This moving clamp presses a copper wire against a fixed copper tongue. Each meter has four, so we need 800,000 a year.

Take the tongue's rear face as z=0, forward positive, in mm. The tongue is 6.8 wide and 2.5 thick, and ends 3.7 beyond the screw's axis, towards the wire entry. An M5 screw with a plain point 1 long turns on its front face; the screw's head stays at z=15.5. Turning it must draw your part forward.

The wire, 4 to 16 mm², comes through a mouth 7 wide, from z=-6.5 to 0. It must never slip in behind the clamp, even when that is closed. The pocket is 10.6 wide and 9.7 long, with its floor at z=-11.7 at the highest; a rib at z=-8 supports the open clamp.

The screw is tightened at 2 N m, which gives about 2.5 kN. A wire must hold against 100 N. Indoor air, up to 55 °C.

At 800,000 a year, a strip folded on a press beats a machined block. It is 1.5 mm DC01, which folds well, then carbonitrided and zinc plated. Left soft, at 250 MPa, the floor would fold at about 8 × 250 × 6.5 × 1.5² / 4 / 7.2 = 1.0 kN, well below the 2.5 kN of the screw.

The strip forms a box 10.2 wide and 9 long, 7.2 wide inside, so it passes the tongue with 0.2 at each side. Its ends lap over each other and are tapped together, which gives 3 mm of thread from 1.5 mm strip.

Open, it leaves 6.5 for the wire. It closes by 6.25, until the tongue's edges meet the inside bends. Four shallow grooves in the floor grip the wire.

An apron, 5.5 wide, hangs from the floor's outer end. Open, it stops at least 0.2 above the pocket's floor; closed, it leaves only 1.25 of the mouth free, less than the thinnest wire.

The part in build123d (millimetres):

```python
"""Cage. A strip folded round the wire; the screw threads through both of its lapped ends, and an apron shuts the mouth behind the rising floor.

Here z=0 is the floor's rear face, on the screw's axis; the tongue's rear face is at z=8 when the clamp is open. The wire enters from +y."""

from build123d import *

PLAY = 0.1
THREAD = 5
POINT_L = 1
CAGE_W, CAGE_L, STRIP, BEND_R, LAP_END = 10.2, 9, 1.5, 0.75, 3.1
APRON_W, APRON_L, FLOOR_END, NOTCH_Z = 5.5, 3.5, 2, (3, 5.5)
GROOVES, GROOVE_STEP, GROOVE_L, GROOVE_DEPTH, GROOVE_Y = 4, 1, 2.6, 0.2, -1.3  # the floor's serration
OPENING = 6.5  # room for a wire of 16 mm2 with its ferrule
BAR_T = 2.5
LAP_Z = STRIP + OPENING + BAR_T + POINT_L
CAGE_H = LAP_Z + 2 * STRIP + PLAY
UP = (Align.CENTER, Align.CENTER, Align.MIN)

half, y = STRIP / 2, CAGE_L / 2
x = CAGE_W / 2 - half
with BuildPart() as cage:
    with BuildSketch(Plane.XZ):
        with BuildLine():
            FilletPolyline((LAP_END, LAP_Z + half), (-x, LAP_Z + half), (-x, half), (x, half), (x, CAGE_H - half), (-x, CAGE_H - half), radius=BEND_R + half)
        trace(line_width=STRIP)
    extrude(amount=y, both=True)
    with BuildSketch(Plane.YZ):  # room for the apron's bend
        Polygon((FLOOR_END, 0), (y, 0), (y, NOTCH_Z[1]), (FLOOR_END, NOTCH_Z[0]), align=None)
    extrude(amount=CAGE_W, both=True, mode=Mode.SUBTRACT)
    with BuildSketch(Plane.YZ):
        with BuildLine():
            FilletPolyline((FLOOR_END, half), (y - half, half), (y - half, -APRON_L), radius=BEND_R + half)
        trace(line_width=STRIP)
    extrude(amount=APRON_W / 2, both=True)
    with Locations((0, GROOVE_Y, STRIP - GROOVE_DEPTH)):
        with GridLocations(0, GROOVE_STEP, 1, GROOVES):
            Box(GROOVE_L, GROOVE_STEP / 2, GROOVE_DEPTH, align=UP, mode=Mode.SUBTRACT)
    with Locations((0, 0, CAGE_H)):
        Hole(THREAD / 2, CAGE_H - LAP_Z)

result = cage.part
```
